Air hoses in a floor-cleaning robot begin and end at holes in metal walls. One connector should serve all four places.

- Hose: flexible, 25 mm bore, held by a clip.
- Walls: flat, 2 to 4 mm thick, with holes of 25.0 to 25.1 mm. The 4 mm wall ends 16 mm from its hole's centre, on one side, in an edge rounded by 3 mm. The datum is the wall's face on the hose side. Behind the thinnest wall sits another fitting, so nothing may reach more than 2 mm past the datum.
- Clear bore: at least 18 mm all through.
- Suction of up to 20 kPa; the joint to the wall must be airtight. One hose also flexes by 25 mm as its end rises and falls.
- Damp, dusty air at room temperature.
- Four per robot, 8,000 a year.

Only 2 mm of depth is available past the wall's hose side, too little for a nut or a snap hook, so the connector is bonded. A 34 mm flange gives the adhesive a ring about 4.5 mm wide round the hole, which seals as well as holds. Suction acts on it with only 0.02 N/mm² × 507 mm² = 10 N. At the rounded edge of the 4 mm wall, though, only 16 − 3 − 12.5 = 0.5 mm of the ring lies flat, and the flange overhangs the wall by 1 mm. A thin film would leave hardly any seal there, so the adhesive must be a gap-filling one, laid thick enough to fill the wedge under the flange. The wedge is 0.8 mm high 2 mm beyond the flat, which makes the seal 2.5 mm wide.

A short register, 24.9 mm across and 2 mm long, centres the piece in every one of the holes and ends flush in the thinnest wall.

The tube is 24 mm long, for hose and clip. It tapers from 25.4 mm at the flange to 24.6 mm at the tip, so the hose starts easily and tightens as it is pushed home. The same taper is the mould's draft. The bore is 20 mm at its narrowest.

PC-ABS bonds well and is stiff enough under a clip. With the mould parted in the flange, no slide is needed.

The model, in CadQuery:

```python
"""Hose spigot."""

import cadquery as cq

result = (
    cq.Workplane("XZ")
    .polyline([(10.4, -2), (12.45, -2), (12.45, 0), (17, 0), (17, 2), (12.7, 2), (12.3, 26), (10, 26)])
    .close()
    .revolve(360, (0, 0, 0), (0, 1, 0))
)
```
